The left ear of a rack server ends 75.5 mm above the server's underside at the back and, by its draft, 75.3 mm at the front, and a cap is wanted to finish the corner above it and hide a steel tab. With x from the server's centre, y forward from the rack posts and z from the underside, the tab is 9 mm wide, reaches y 15 and has its upper face at z 80. Its M3 tapped hole is at x −234, y 10. The steel upright that carries it fills y 0 to 1. A drawer latch ends at x −225.5, and the rack allows x −241.3, z 88.1 and y 30. Hands brush against it when the server is lifted. 20,000 are needed a year.

A small cap with a hidden inside is a simple injection moulding, in PC-ABS V0, pulled upward. It covers x −241 to −226 and y up to 22, from z 75.6 to 86.8, so it meets the ear below with a joint of 0.1 mm at the back, which the ear's draft opens to 0.3 mm at the front. Walls are 1.6 mm with 0.5° of draft, and the front upright edges are rounded for the hands. The edges round the top face and the upright edges at the back have a 0.5 mm radius; left square, they could scrape a hand.

It is open below, where the tab enters, and at the back, where it ends 0.5 to 0.7 mm short of the steel upright.

One M3 × 8 wafer-head screw from above holds it. A 6.5 mm post carries the clamping force from the screw head down to the tab, so the thin roof is not bent. The head, 5.5 mm across and 0.8 mm high, sits in a recess 1 mm deep and stays below the top face; an ordinary pan head would stand out.

CAD program (CadQuery, mm):

```python
"""Badge: the cap above the left ear. Here y runs back from the rack posts, so the brief's y 10 is -10."""

import math

import cadquery as cq

T = 1
HEIGHT = 86.8
FRONT, EAR_IN, EAR_OUT, EAR_WALL = -22, 226, 241, 1.6
EAR_TOP = {-1: 75.5, 1: HEIGHT}
BADGE_SCREW, BADGE_TAB = (-234, -10), 80
SHUT_OFF = 3


def pad(span, u, v, draft=0, r=0):
    """A block over u and v that narrows on the way from span[0] up to span[1]."""
    start, end = span
    sketch = cq.Sketch().rect(abs(u[1] - u[0]), abs(v[1] - v[0]))
    if r:
        sketch = sketch.vertices().fillet(r).reset()
    return (
        cq.Workplane("XY", origin=(sum(u) / 2, sum(v) / 2, start))
        .placeSketch(sketch)
        .extrude(end - start, taper=draft)
    )


def rod(span, centre, d, draft):
    """A round pin that narrows on the way from span[0] down to span[1]."""
    start, end = span
    length = start - end
    tip = d / 2 - length * math.tan(math.radians(draft))
    return cq.Workplane(
        obj=cq.Solid.makeCone(d / 2, tip, length, cq.Vector(*centre, start), cq.Vector(0, 0, -1))
    )


low, (x, y) = EAR_TOP[-1] + 0.1, BADGE_SCREW

badge = (
    pad((low, HEIGHT), (-EAR_OUT, -EAR_IN), (FRONT, 1), 0.5, r=0.8)
    .cut(pad((low, HEIGHT), (-EAR_OUT - 1, -EAR_IN + 1), (-T - 0.7, 2), SHUT_OFF))  # ends short of the upright
    .faces(">Z or >Y").edges("not <Z").fillet(0.5)  # top and back edges, rounded for the hands
    .cut(pad((low, HEIGHT - EAR_WALL), (EAR_WALL - EAR_OUT, -EAR_IN - EAR_WALL), (FRONT + EAR_WALL, 1), 0.5))  # open below and at the back
    .union(rod((HEIGHT - 1, BADGE_TAB), (x, y), 6.5, 1))
    .cut(rod((HEIGHT, BADGE_TAB), (x, y), 3.3, 0.5))
    .cut(cq.Workplane("XY", origin=(x, y, HEIGHT - 1)).circle(5.8 / 2).extrude(1))
)

result = badge
```
